A small drone carries its camera on a long nose, and the 2 mm deck behind it has a waist about 35 mm wide, weakened by an air window. The tray lies on the deck there, under the video transmitter, and must stiffen the waist so that the picture shakes less.

Datum: centre of the transmitter's screws, nose toward -y, mm.
- Transmitter: four M1.6 screws on a 25.5 square, coming up through the deck.
- Deck window: 14 x 16, centred at (0, -0.2); its air must reach the transmitter.
- Camera: 44 ahead of the datum.
- Camera cradle behind the nose posts: its rear face is at y = -26.7.
- Posts of 4.5 diameter at (±21.3, 18.5).
- Antenna leads lie on the deck from (±16, 22.5) to (±6.5, 17.8), where they rise.
- Transmitter: 28 g, at up to 37 m/s².
- 150 a year.

The load is only about 1 N, so stiffness decides. A second plate clamped on the first is the simplest stiffener, and it needs no screws of its own: the transmitter's four pass through 1.8 mm holes.

It is routed from 2 mm phenolic laminate. Beside the window the deck has about 21.3 mm of width left, with a second moment of 21.3 × 2³ / 12 = 14 mm⁴. The tray adds at least 17.3 mm of width, or 12 mm⁴, so the waist becomes nearly twice as stiff.

The tray is 45 mm long. It starts 1 mm behind the cradle and ends short of the antenna leads, so it bridges the whole window. Its own window repeats the deck's 14 x 16 mm, so the air passes straight through. The sides curve in and out with the waist, and the rear edge is notched in the middle, where the leads come in. Two further 2.2 mm holes lie near the front.

The part in CadQuery (millimetres):

```python
"""Video tray. The brief's datum, the centre of the transmitter's screws, lies at y = -43.8 here."""

import math
import cadquery as cq

M16_CLEAR = 1.8
M2_CLEAR = 2.2
PLATE = 2
DECK_WINDOW = (-44, 14, 16)  # y, width, length
TRAY = [(16, -69.5, 3), (18.2, -57.5, 6), (15.4, -50, 10), (17.2, -38, 20), (17, -27, 3), (12.5, -24.5, 2), (7, -29, 4)]
TRAY_SPARE_Y = -62
VIDEO_Y = -43.8
VIDEO_PITCH = 25.5


def both_sides(half):
    """A whole outline from its left half."""
    return [*half, *[(-x, y, r) for x, y, r in half[::-1]]]


def outline(corners):
    """A closed wire of straights and arcs, from corners (x, y, radius)."""
    wire = cq.Workplane("XY")
    for i, (x, y, r) in enumerate(corners):
        before, after = corners[i - 1], corners[(i + 1) % len(corners)]
        corner = cq.Vector(x, y)
        back = (cq.Vector(*before[:2]) - corner).normalized()
        on = (cq.Vector(*after[:2]) - corner).normalized()
        half_angle = math.acos(back.dot(on)) / 2
        reach = r / math.tan(half_angle)
        start, end = corner + back * reach, corner + on * reach
        middle = corner + (back + on).normalized() * (r / math.sin(half_angle) - r)
        wire = wire.lineTo(start.x, start.y) if i else wire.moveTo(start.x, start.y)
        wire = wire.threePointArc((middle.x, middle.y), (end.x, end.y))
    return wire.close()


def pair(x, y):
    return [(x, y), (-x, y)]


def four(x, y, about=0):
    return [*pair(x, about - y), *pair(x, about + y)]


VIDEO_HOLES = four(VIDEO_PITCH / 2, VIDEO_PITCH / 2, VIDEO_Y)

y, width, length = DECK_WINDOW
# cooling air for the video unit
window = cq.Workplane("XY").center(0, y).rect(width, length).extrude(PLATE).edges("|Z").fillet(3)

tray = (
    outline(both_sides(TRAY))
    .extrude(PLATE)
    .cut(window)
    .pushPoints(VIDEO_HOLES)
    .circle(M16_CLEAR / 2)
    .cutThruAll()
    .pushPoints(pair(VIDEO_PITCH / 2, TRAY_SPARE_Y))
    .circle(M2_CLEAR / 2)
    .cutThruAll()
)

result = tray
```
